In a servo motor, the holding brake sits in a section of its own between stator housing and rear shield. This is that section's shell. Datum: front joint z = 0, rear joint z = -37.

- Front neighbour: bore 106 H7, 7.5 deep, to be centred in and sealed with an O-ring 103 x 2.
- Rear neighbour: spigot 105.98 x 7 with its own O-ring.
- Inside: the stator's resin, 97.6 across, reaches from z = 7.5 to -3.5. A lead duct reaches out to radius 48.4 from z = -1.9 rearward.
- Four M5 tie screws pass at (±49, ±32.2). A 3 mm dowel at (20, -53.5) clocks each joint.
- Outside: within 116 x 116, and clear of four M8 washers, 16 across, that pass along it at (±46, ±46).
- Carries 15 N m of brake torque and 224 N from the rear bearing. IP65. 5,000 a year.

Nothing in this shell changes along its length except the two registers and the dowel holes, so it is sawn from a 6063 extrusion. The 5.8 mm ways for the tie screws come with the profile and need no deep drilling.

The bore is the main choice. It must clear resin of 97.6 mm and a duct at radius 48.4, yet leave metal under the spigot's O-ring groove. At 99 mm there is 0.7 mm round the resin, 1.1 mm outside the duct and 2 mm of wall under the groove. The profile is extruded at 97 mm and bored out.

The spigot is turned from the same section to 105.98 mm, 7 long. The rear register is 106 H7 and 7.5 deep, so the faces meet before the spigot bottoms.

The lugs round the tie screws have hollow flanks, 1.2 mm deep. They pass about 8.3 mm from the mounting screws' axes, just outside an M8 washer.

CAD program (CadQuery, mm):

```python
"""Brake housing."""

import math
import cadquery as cq

SQUARE = 116
HALF = SQUARE / 2
BRAKE_HOUSING_L = 37
TOP_FLAT, SIDE_FLAT, WALL_LEAN, EDGE_R = 63, 50.6, 20, 1
LUG_ROOT_Y = 40.6
LUG_TIP = (53, 37)
LUG_FOOT = (56.5, 26.5)
FLANK_HOLLOW = 1.2  # the lug's flank is hollow, so that an ISO 7089 washer passes to each mounting hole
TIE_AT = (49, 32.2)
TIE_WAY = 5.8  # extruded through both housings, ISO 273 coarse
DOWEL_AT = (20, -53.5)
DOWEL_D = 3
DOWEL_SLIP = 3.1
DOWEL_HOLE, DOWEL_SLIP_DEPTH = 6.5, 4
BORE, SPIGOT_D, SPIGOT_L = 106, 105.98, 7  # H7/g6 register at each joint
BRAKE_BORE = 99  # as bored
RING_ID = 103
RING_GROOVE = 2.7
RING_LAND = 1.5
REGISTER_L, LEAD_IN, RING_LEAD_IN = 7.5, 0.5, (0.6, 1.2)  # an O-ring's lead-in: radial, axial
DRILL_POINT = 140


def tan(degrees):
    return math.tan(math.radians(degrees))


def four(x, y):
    return [(x, y), (-x, y), (-x, -y), (x, -y)]


def all_round(quarter):
    """The closed outline that a first quadrant gives by symmetry."""
    half = quarter + [(-x, y) for x, y in reversed(quarter)]
    return half + [(-x, -y) for x, y in half]


def turned(points):
    """A round shape from its half section (r, z)."""
    return cq.Workplane("XZ").polyline(points).close().revolve(360, (0, 0, 0), (0, 1, 0))


def drilled(d, depth):
    """A blind hole from z = 0 down, with the drill's point."""
    return turned([(0, 0), (d / 2, 0), (d / 2, -depth), (0, -depth - d / 2 / tan(DRILL_POINT / 2))])


def wall_x(y):
    return TOP_FLAT / 2 + (HALF - y) * tan(WALL_LEAN)


LUG_ROOT = (wall_x(LUG_ROOT_Y), LUG_ROOT_Y)
LUGGED_SECTION = all_round([(HALF, SIDE_FLAT / 2), LUG_FOOT, LUG_TIP, LUG_ROOT, (TOP_FLAT / 2, HALF)])


def flank_hollow():
    """What the hollow takes from the straight flank of one lug."""
    return cq.Workplane("XY").moveTo(*LUG_TIP).sagittaArc(LUG_ROOT, FLANK_HOLLOW).close().extrude(-BRAKE_HOUSING_L)


def spigot(z, way):
    """Turned contour (r, z) of a spigot with its O-ring groove, from its root at z to its tip."""
    r, floor = SPIGOT_D / 2, RING_ID / 2
    steps = [(r, 0), (r, RING_LAND), (floor, RING_LAND), (floor, RING_LAND + RING_GROOVE), (r, RING_LAND + RING_GROOVE),
             (r, SPIGOT_L - LEAD_IN), (r - LEAD_IN, SPIGOT_L)]
    return [(a, z + way * b) for a, b in steps]


def seat(d, mouth, floor, lead_in=(LEAD_IN, LEAD_IN)):
    """Bored contour (r, z) of a seat, from its lead-in to its floor."""
    way = math.copysign(1, floor - mouth)
    return [(d / 2 + lead_in[0], mouth), (d / 2, mouth + way * lead_in[1]), (d / 2, floor)]


def register(mouth, floor):
    """The seat that takes a spigot with its O-ring."""
    return seat(BORE, mouth, floor, RING_LEAD_IN)


def extrusion():
    hollows = flank_hollow().mirror("XZ", union=True).mirror("YZ", union=True)
    tie_ways = cq.Workplane("XY").pushPoints(four(*TIE_AT)).circle(TIE_WAY / 2).extrude(-BRAKE_HOUSING_L)
    return (
        cq.Workplane("XY")
        .polyline(LUGGED_SECTION).close()
        .extrude(-BRAKE_HOUSING_L)
        .cut(hollows)
        .edges("|Z").fillet(EDGE_R)
        .cut(tie_ways)
    )


def make_brake_housing():
    rear = -BRAKE_HOUSING_L
    x, y = DOWEL_AT
    return (
        extrusion()
        .union(turned([(0, 0), *spigot(0, 1), (0, SPIGOT_L)]))
        .cut(turned([(0, SPIGOT_L), *seat(BRAKE_BORE, SPIGOT_L, rear), (0, rear)]))
        .cut(turned([(0, rear), *register(rear, rear + REGISTER_L), (0, rear + REGISTER_L)]))
        .cut(drilled(DOWEL_D, DOWEL_HOLE).translate((x, y, 0)))
        .cut(drilled(DOWEL_SLIP, DOWEL_SLIP_DEPTH).rotate((0, 0, 0), (1, 0, 0), 180).translate((x, y, rear)))
    )


result = make_brake_housing()
```
